Standard farm nozzles have to be fitted to the ends of a spraying drone's stainless steel spray bars. Design the connection; each aircraft has eight and the year's need is 3,200.

- Spray bar: tube 14 mm outside with a 0.7 mm wall, its end cut square and pointing down.
- Nozzle: a union nut with a G1/4 thread, 8 mm deep, draws it up against a flat seal 11.5 mm outside, 7.5 mm inside and 1.5 mm thick. The nozzle itself doesn't turn.
- Flow: 1.25 L/min at 4.8 bar.
- Nozzles are changed often, by hand, and their threads are exposed to pesticide, fertiliser and washing.
- The joint to the bar is never undone.

A thread can't be cut in a 0.7 mm wall, so the bar needs a solid end piece. It is stainless steel 304, like the bar, and is welded on. Every surface is round about one axis, so it is turned from bar in a single set-up.

From below, it has a flat face for the seal, then 8 mm of G1/4 thread with a 1 mm lead-in. A relief 3 mm long and 11.2 mm across lets the threading tool run out and the nut come fully home. Above it a collar, 14 mm across and 2 mm thick, meets the end of the tube with an equal outside, which makes an easy weld. A 12.4 mm spigot, 3 mm long, centres it in the 12.6 mm bore.

The passage is 8.5 mm, far more than 1.25 L/min needs, and leaves 1.35 mm of wall at the relief. The pressure pushes the nozzle off with only about 50 N.

The part in CadQuery (millimetres):

```python
"""Nozzle nipple. z up from its sealing face; its collar is welded to the end of the spray bar."""

import cadquery as cq

BAR_D = 14
BAR_WALL = 0.7
NIPPLE_THREAD = 13.157
NIPPLE_THREAD_L = 8
NIPPLE_L, NIPPLE_RELIEF, NIPPLE_NECK, NIPPLE_SPIGOT, NIPPLE_BORE = 13, 3, 11.2, 3, 8.5

NIPPLE_PROFILE = [
    (NIPPLE_NECK / 2, 0),
    (NIPPLE_THREAD / 2, 1),
    (NIPPLE_THREAD / 2, NIPPLE_THREAD_L),
    (NIPPLE_NECK / 2, NIPPLE_THREAD_L),
    (NIPPLE_NECK / 2, NIPPLE_THREAD_L + NIPPLE_RELIEF),
    (BAR_D / 2, NIPPLE_THREAD_L + NIPPLE_RELIEF),
    (BAR_D / 2, NIPPLE_L),
    (BAR_D / 2 - BAR_WALL - 0.1, NIPPLE_L),
    (BAR_D / 2 - BAR_WALL - 0.1, NIPPLE_L + NIPPLE_SPIGOT),
]

# (radius, z) corners, closed along the bore and turned about z
result = (
    cq.Workplane("XZ")
    .polyline([(NIPPLE_BORE / 2, 0), *NIPPLE_PROFILE, (NIPPLE_BORE / 2, NIPPLE_L + NIPPLE_SPIGOT)])
    .close()
    .revolve(360, (0, 0, 0), (0, 1, 0))
)
```
